Design the threaded part that holds the cover cap on a circuit breaker's pole. The pole is a cast epoxy housing, and the resin is poured round this part.

Each cap has two countersunk polyamide screws, M6 × 16, which pass through its 6 mm roof. They stand 95.5 mm to either side of the pole's axis, in the top of the housing's walls. There the wall is 17 mm thick and the screw is in its middle; downwards there is ample resin.

The screws carry only the cap. The worst load comes from a fitter who overtightens one: polyamide tears at about 80 MPa, so an M6 core of 20 mm² gives way at 1.6 kN. The thread must survive that and take a new screw. Indoor air, in a high-voltage field. Six a breaker makes 2400 a year.

Brass is chosen because it is quickly turned and tapped, and doesn't rust in a thread that may stay closed for years. The insert is made from bar and knurled, so that the resin holds it against turning.

At Ø10 it leaves 2 mm of brass outside the M6 thread, and 3.5 mm of resin on each side in the 17 mm wall.

The screw reaches 16 − 6 = 10 mm into it. The thread is 12 mm deep, so the screw can't run out of it. The insert is 18 mm long, which gives the resin more surface to grip: π × 10 × 18 = 565 mm². When a screw tears at 1.6 kN, the resin is sheared with only 2.8 MPa, so the screw fails and the insert stays.

The insert is closed below. If the thread ran right through, its lower end would lie open in the resin, which would rise into the thread as it is poured and set where the screw has to go. The Ø5 core hole is 15 mm deep and the drill's point takes 1.5 mm more, which leaves 18 − 16.5 = 1.5 mm of brass under it. A plain cylinder is enough at this load, without grooves or a flange.

The part in FreeCAD (millimetres):

```python
"""Cap insert."""

import FreeCAD as App
import Part
from FreeCAD import Vector

cap_insert_d = 10
cap_insert_l = 18
thread_l = 12
core_d = 5
core_l = 15
point_l = 1.5  # the drill's point; the brass under it keeps the resin out

base = Vector(0, 0, -cap_insert_l)
outer = Part.makeCylinder(cap_insert_d / 2, cap_insert_l, base)
bore = Part.makeCylinder(6 / 2, thread_l, Vector(0, 0, -thread_l))
core = Part.makeCylinder(core_d / 2, core_l, Vector(0, 0, -core_l))
point = Part.makeCone(0, core_d / 2, point_l, Vector(0, 0, -core_l - point_l))

result = outer.cut(bore).cut(core).cut(point)
Part.show(result)
```
